We need the fixed half of a padlock point for the lower door of a claw crane machine. The hirer's padlock has an 8 mm shackle.

Take the door's outer face and the jamb's inner side face as datums. The jamb face runs from 0 to 50 mm behind the door's outer face. The jamb is a steel tube, 50 x 20 mm with a 1.2 mm wall. The door has a slot 10 mm wide and 42 mm high, centred 48 mm from the jamb. A plastic shell stands 3 mm in front of the door and has the same slot. The door's folded rim reaches 15 mm behind its outer face and stands 7 mm from the jamb. The door swings open toward the player on a hinge about 650 mm from the slot, and must slide off your part freely.

Someone hauling on the locked door pulls the padlock outward with 300 N. It is used indoors and handled roughly. We build 400 a year.

The part has to start on the jamb behind the door's rim, run 48 mm sideways and come out through the slot. That is an L, so I laser cut it from 4 mm S235 and fold it once. It is welded to a flat plate on the jamb, and both are coated with the frame.

The foot lies 22 to 26 mm behind the door's outer face, 7 mm clear of the rim. It is 34 mm high, to pass the 42 mm slot. The pull bends it most at the plate: 300 N x 45 mm over 34 x 4²/6 = 91 mm³ gives 149 MPa, below the 235 MPa yield.

The jamb's 1.2 mm wall is too weak to take the foot directly. Half of the 300 N x 48 mm = 14,400 N mm would bend the wall on each side of the foot, and even if 80 mm of its height shared that, 80 x 1.2²/6 = 19 mm³ would give 375 MPa, well over yield. So a 3 mm S235 plate, 44 mm deep and 60 mm high, is welded all round to the middle of the jamb's face, and the pull goes to the tube's corners. The foot stops 3 mm short of the jamb and is welded to the plate. Over the foot's height alone the plate has 34 x 3²/6 = 51 mm³ and sees 141 MPa, and it leaves 4 mm beside the door's rim.

The leg is 4 mm thick in a 10 mm slot, which leaves room for the door's arc. It stands 23 mm beyond the shell. The 9 mm eye takes the shackle, with its centre 11 mm off the shell and 7.5 mm of steel beyond it. Corners of 12 mm radius keep the end from catching hands.

The model, in CadQuery:

```python
"""Padlock staple. The foot lies on z = 0 and runs from a plate on the jamb, whose face is at x = 0. Z points toward the player, and the door's outer face is at z = 26."""

import cadquery as cq

STAPLE_X = 302
HALF = 395
JAMB_W, JAMB_D = 20, 50
STILE = 25
OPENING = HALF - STILE - JAMB_W  # half the width between the jambs
STAPLE_T, STAPLE_H, STAPLE_Y, STAPLE_OUT, STAPLE_EYE = 4, 34, 26, 26, 9
STAPLE_PLATE = (3, 60, 44)  # takes the pull to the corners of the jamb's tube

bend = STAPLE_X - OPENING + 1.5 * STAPLE_T
top = STAPLE_Y + STAPLE_OUT

# The foot and the upright leg, bent from one strip
staple = (
    cq.Workplane("XZ")
    .moveTo(-STAPLE_PLATE[0], 0)
    .lineTo(bend, 0)
    .tangentArcPoint((bend - 2 * STAPLE_T, 2 * STAPLE_T), relative=False)
    .lineTo(bend - 2 * STAPLE_T, top)
    .lineTo(bend - STAPLE_T, top)
    .lineTo(bend - STAPLE_T, 2 * STAPLE_T)
    .tangentArcPoint((bend, STAPLE_T), relative=False)
    .lineTo(-STAPLE_PLATE[0], STAPLE_T)
    .close()
    .extrude(STAPLE_H / 2, both=True)
    .edges("|X and >Z")
    .fillet(12)
)

eye = (
    cq.Workplane("YZ", origin=(STAPLE_X - OPENING, 0, top - 12))
    .circle(STAPLE_EYE / 2)
    .extrude(STAPLE_T, both=True)
)

plate = cq.Workplane("XY").box(*STAPLE_PLATE).translate(
    (-STAPLE_PLATE[0] / 2, 0, STAPLE_Y - JAMB_D / 2)  # the middle of the jamb's face
)

result = staple.cut(eye).union(plate)
```
